A gripper's servo drives its jaws through a slip clutch, and this pinion is the last piece before the jaw gears. It also passes the clutch spring's force to the plate below. Heights are from the servo shaft's end.

- The clutch plate's upper face is at 4.5 mm. It has a hexagon socket, 8.1 mm across flats and 2.5 mm deep.
- The spring is 6.5 mm across and 10 mm long as fitted. It stands between this part and the head of a shoulder screw on the axis. The shoulder is 4 mm across; the head is 7 mm across, with its underside at 15.5 mm.
- The jaw gear has 20 teeth, module 1.5, 20 degrees. It lies from 8.75 to 11.75 mm, at 22.2 mm centres.
- A brass bearing ring, bore 16.96 mm, is pressed on from 13 to 16 mm.
- The jaw gear swings 56 degrees; the servo has 180, and some must be left over.
- Torque reaches 0.25 N m, dry.
- 1,000 a year.

Nine teeth turn the jaw gear's 56 degrees into 124 at the servo, which leaves travel over. So few teeth each work often and run dry, so the part is C45 steel. It is turned from bar, then the teeth are hobbed and the hexagon milled.

A profile shift of 0.35 suits the 22.2 mm centres and reduces undercut. The root circle is 10.8 mm, and the shank below is 10.6, so the hob runs out clear of it. The teeth are 17.4 mm across and stand from 7.7 to 13 mm, past the jaw gear on both sides. Above them the tips are turned to 17 mm as a press seat for the ring.

The spring sits in a 7.5 mm recess that also takes the screw's head, and leaves 1.65 mm of wall under the teeth. The shank's shoulder presses the clutch plate, and its 8 mm hexagon, 2.3 mm long with a tapered lead, drives.

CAD program (CadQuery, mm):

```python
"""Pinion. Teeth from z = 0 up, stepped for the journal; below them the shank that presses the clutch plate and drives by its hexagon. The spring sits in its recess."""

from math import acos, cos, degrees, pi, radians, sin, tan
import cadquery as cq

CLAW_SHEET = 3
MINI_SHAFT_TOP = 14
HORN_WEB = 1.5
EDGE = 0.3
MODULE, PRESSURE_ANGLE, BACKLASH = 1.5, 20, 0.1
PINION_TEETH = 9
PINION_SHIFT = 0.35
PINION_D = 17.4
FORK_SEAT = -30
CLUTCH_GAP = 0.2
CLUTCH_PLATE_T = 3.8
HUB_FACE = 0.5
CLUTCH_PLATE_Z = HUB_FACE + CLUTCH_GAP
POST_L = 14
POST_TOP = HORN_WEB + POST_L
SPRING_FITTED = 10
SPRING_Z = POST_TOP - SPRING_FITTED
PINION_Z, PINION_W = 7.7, 10.8
PINION_BORE, PINION_RECESS_D, PINION_SHANK_D, PINION_LEAD = 4.1, 7.5, 10.6, 0.5
PINION_HEX = 8
PINION_HEX_L = 2.3
HEX_LEAD = 1.4
PINION_SHANK_L = PINION_Z - CLUTCH_PLATE_Z - CLUTCH_PLATE_T + PINION_HEX_L
JOURNAL_SEAT_D = 17
JOURNAL_Z = -CLAW_SHEET - FORK_SEAT - MINI_SHAFT_TOP


def polar(radius, angle):
    return radius * cos(radians(angle)), radius * sin(radians(angle))


def flank(teeth, shift, tip_r, middle, side):
    """Three points of an involute flank from the base circle to the tip, for a tooth at the angle middle."""
    involute = lambda a: tan(a) - a
    alpha, pitch_r = radians(PRESSURE_ANGLE), MODULE * teeth / 2
    base_r = pitch_r * cos(alpha)
    half = (MODULE * (pi / 2 + 2 * shift * tan(alpha)) - BACKLASH) / (2 * pitch_r) + involute(alpha)
    return [polar(r, middle + side * degrees(half - involute(acos(base_r / r)))) for r in (base_r, (base_r + tip_r) / 2, tip_r)]


def tooth_gap(teeth, shift, tip_r, middle):
    """The room between two teeth, with a round root."""
    root_r = MODULE * (teeth / 2 - 1.25 + shift)
    before, after = flank(teeth, shift, tip_r, middle - 180 / teeth, 1), flank(teeth, shift, tip_r, middle + 180 / teeth, -1)
    return (
        cq.Workplane("XY")
        .moveTo(*before[0])
        .threePointArc(polar(root_r, middle), after[0])
        .threePointArc(after[1], after[2])
        .lineTo(*polar(tip_r + 2 * MODULE, middle))
        .lineTo(*before[2])
        .threePointArc(before[1], before[0])
        .close()
    )


def pinion_blank():
    """The turned outline as (diameter, z), from the hexagon's end up to the top of the teeth."""
    step = JOURNAL_Z - PINION_Z
    return [(PINION_SHANK_D - 2 * HEX_LEAD, -PINION_SHANK_L), (PINION_SHANK_D, HEX_LEAD - PINION_SHANK_L), (PINION_SHANK_D, 0), (PINION_D - 2 * PINION_LEAD, 0), (PINION_D, PINION_LEAD),
            (PINION_D, step), (JOURNAL_SEAT_D, step), (JOURNAL_SEAT_D, PINION_W - EDGE), (JOURNAL_SEAT_D - 2 * EDGE, PINION_W)]


pinion = (
    cq.Workplane("XZ")
    .polyline([(0, -PINION_SHANK_L), *((d / 2, z) for d, z in pinion_blank()), (0, PINION_W)])
    .close()
    .revolve(360, (0, 0), (0, 1))
)

gap = tooth_gap(PINION_TEETH, PINION_SHIFT, PINION_D / 2 + 0.02, 180 / PINION_TEETH).extrude(PINION_W)
for i in range(PINION_TEETH):
    pinion = pinion.cut(gap.rotate((0, 0, 0), (0, 0, 1), i * 360 / PINION_TEETH))

around_hex = (
    cq.Workplane("XY", origin=(0, 0, -PINION_SHANK_L))
    .circle(PINION_D / 2)
    .polygon(6, PINION_HEX / cos(pi / 6))
    .extrude(PINION_HEX_L)
)
pinion = pinion.cut(around_hex)

pinion = (
    pinion.faces(">Z")
    .workplane(origin=(0, 0, PINION_W))
    .cboreHole(PINION_BORE, PINION_RECESS_D, PINION_Z + PINION_W - SPRING_Z)
)

result = pinion
```
